The hard pad that presses a finished aluminium deck onto its nest must not mark it, so a skin is glued to the pad's underside. Datum: pad centre; x, y in mm.

- Keep inside 365 × 248, where a groove holds a rubber cord. The cord stands 1 mm below the pad and must be squeezed by about half of that when the skin lands.
- Clear these: 12 mm studs at (−162, 15), (−12, 95), (12, −80), (144, 15), (166, −80); 10 mm pins at (±84.25, −80); 16 mm pins at (−161.25, −80), (127.5, −80); 11 mm screw pockets at (±81, ±45); a 10 mm sensor target at (0, 15).
- Leave open 8 mm screw pockets 12.5 either side of each stud in y, and at (±170, ±114), (±57, ±114).
- Total press up to 3.7 kN, in coolant; 50 a year.

A 0.5 mm polyurethane rubber sheet does both jobs. It is soft enough to spare the deck, and its thickness sets the cord's squeeze: 1 mm of stand-out less 0.5 mm leaves 0.5 mm.

The outline is 363 × 246 mm, which stays 1 mm back from the groove so that the skin can't lap over the cord.

Studs, guide pins, handle-screw pockets and the sensor target all get one 14 mm hole size. The two locators get 18 mm. The M4 screw pockets get 8 mm, so every screw can be reached without peeling the skin off.

It is cut flat by laser from a drawing file. With 32 holes and 50 pieces a year, a cutting die would not pay.

CAD program (OpenSCAD, mm):

```openscad
// Facing. Polyurethane skin under the pad, which keeps it from marking the deck.

$fn = 96;

M4_COUNTERBORE = 8;
PLATE_D = 260;
PLATE_W = 377;
FACING_T = 0.5;
FACING_INSET = 7;
CORD_INSET = 4;
CORD_R = 8;
KEY_PITCH = 19.25;
KEY_ROWS = [for (row = [0:5]) 15 - 19 * row];
TOUCHPAD_CLAMP_Y = 95;
AXES = [[-162, KEY_ROWS[0]], [-12, TOUCHPAD_CLAMP_Y], [12, KEY_ROWS[5]], [144, KEY_ROWS[0]], [166, KEY_ROWS[5]]];
function key_x(column) = AXES[2][0] + column * KEY_PITCH;
PAD_HOLE = 14;
SEAT_SCREW_Y = 12.5;
SEAT_SCREWS = [for (p = AXES, side = [-1, 1]) [p[0], p[1] + side * SEAT_SCREW_Y]];
HANDLE_X = 81;
HANDLE_PITCH = 90;
HANDLE_SCREWS = [for (x = [-HANDLE_X, HANDLE_X], y = [-HANDLE_PITCH / 2, HANDLE_PITCH / 2]) [x, y]];
GUIDES = [for (side = [1, -1]) [side * key_x(-5), KEY_ROWS[5]]];  // the two 10 mm guide pins
LOCATORS = [for (column = [-9, 6]) [key_x(column), KEY_ROWS[5]]];  // the two 16 mm locator pins, round and diamond
LOCATOR_RELIEF = 18;
PAD_SCREWS = [for (x = [-170, -57, 57, 170], y = [-114, 114]) [x, y]];
SENSOR_AT = [0, KEY_ROWS[0]];
FACING_SIZE = [PLATE_W - 2 * FACING_INSET, PLATE_D - 2 * FACING_INSET];
FACING_R = CORD_R + CORD_INSET - FACING_INSET;

module rounded_rectangle(size, r) {
    offset(r = r)
        square([size[0] - 2 * r, size[1] - 2 * r], center = true);
}

module holes(places, d) {
    for (p = places)
        translate(p)
            circle(d = d);
}

module facing() {
    linear_extrude(height = FACING_T)
        difference() {
            rounded_rectangle(FACING_SIZE, FACING_R);
            holes(concat(AXES, HANDLE_SCREWS, GUIDES, [SENSOR_AT]), PAD_HOLE);
            holes(LOCATORS, LOCATOR_RELIEF);
            holes(concat(SEAT_SCREWS, PAD_SCREWS), M4_COUNTERBORE);
        }
}

facing();
```
